Please design the front of a small drawer that catches ground coffee. Heights are from its lower edge, which slides on the base board.

The drawer closes through an opening 62 mm wide and 30.8 mm high, and its front must stop against the wall around that opening. The drawer's sides are 5 mm thick, 30 mm high and 61 mm apart over their outer faces. At the end of each, the inner 2 mm is cut away over a length of 5 mm, which leaves a 3 mm lip to join to. The bottom is 3 mm plywood with its underside at 4 mm, and it needs support along the front.

A small metal pull stands in the middle of the outer face. It has an M3 thread, 6.8 mm deep. Normal pulls are under 5 N; allow 20 N for a sharp tug. The outside is on show, the inside touches dry coffee. 20,000 a year.

The front has two widths in one piece of beech: a panel that stops against the wall, and a step behind it that fits between the drawer's sides.

The panel is 70 × 34 × 6 mm, so it overlaps the opening by 4 mm at each side and 3.2 mm above. Its outer edges are bevelled by 2.5 mm. The step is 55 mm wide, 30 mm high and 5 mm thick, and fills the space between the two 3 mm lips. Each lip is glued along 5 × 30 mm, so a 20 N tug puts 20 / 300 = 0.07 MPa on the glue.

A groove 3.4 mm wide and 2 mm deep, 4 mm up, takes the plywood with 0.4 mm of play.

The pull is screwed on from inside through a 3.4 mm hole. A recess 8 mm across and 1.5 mm deep takes the washer and part of the head. That leaves 9.5 mm of wood, so an M3 × 16 screw with a 0.5 mm washer reaches 6 mm into the pull.

The part in OpenSCAD (millimetres):

```openscad
// Drawer front, lying on its outer face: Y is the height above its lower edge, and Z runs into the drawer.

$fn = 96;

FRONT_W = 70;
FRONT_H = 34;
FRONT_T = 6;
FRONT_BEVEL = 2.5;
DRAWER_W = 61;
DRAWER_H = 30;
DRAWER_T = 5;
BOTTOM_T = 3;
BOTTOM_PLAY = 0.4;
GROOVE_AT = 4;
GROOVE_DEPTH = 2;
GROOVE_W = BOTTOM_T + BOTTOM_PLAY;
DRAWER_LIP = DRAWER_T - GROOVE_DEPTH;
END_W = DRAWER_W - 2 * DRAWER_LIP;
PULL_HOLE = 3.4;
PULL_RECESS_D = 8;
PULL_RECESS = 1.5;
eps = 0.01;

// Board centred on X, standing on Y = 0 and Z = 0
module panel(width, height, thickness) {
    translate([-width / 2, 0, 0])
        cube([width, height, thickness]);
}

// Reaches eps below Z = 0, into the board it is joined to
module grooved_board(length) {
    difference() {
        translate([0, 0, -eps])
            panel(length, DRAWER_H, DRAWER_T + eps);
        translate([0, GROOVE_AT, DRAWER_LIP])
            panel(length + 2 * eps, GROOVE_W, GROOVE_DEPTH + eps);
    }
}

module bevelled_front() {
    hull() {
        translate([0, FRONT_BEVEL, 0])
            panel(FRONT_W - 2 * FRONT_BEVEL, FRONT_H - 2 * FRONT_BEVEL, FRONT_T);
        translate([0, 0, FRONT_BEVEL])
            panel(FRONT_W, FRONT_H, FRONT_T - FRONT_BEVEL);
    }
}

module front() {
    difference() {
        union() {
            bevelled_front();
            translate([0, 0, FRONT_T])
                grooved_board(END_W);
        }
        translate([0, FRONT_H / 2, -eps])
            cylinder(d = PULL_HOLE, h = FRONT_T + DRAWER_T + 2 * eps);
        translate([0, FRONT_H / 2, FRONT_T + DRAWER_T - PULL_RECESS])
            cylinder(d = PULL_RECESS_D, h = PULL_RECESS + eps);
    }
}

front();
```
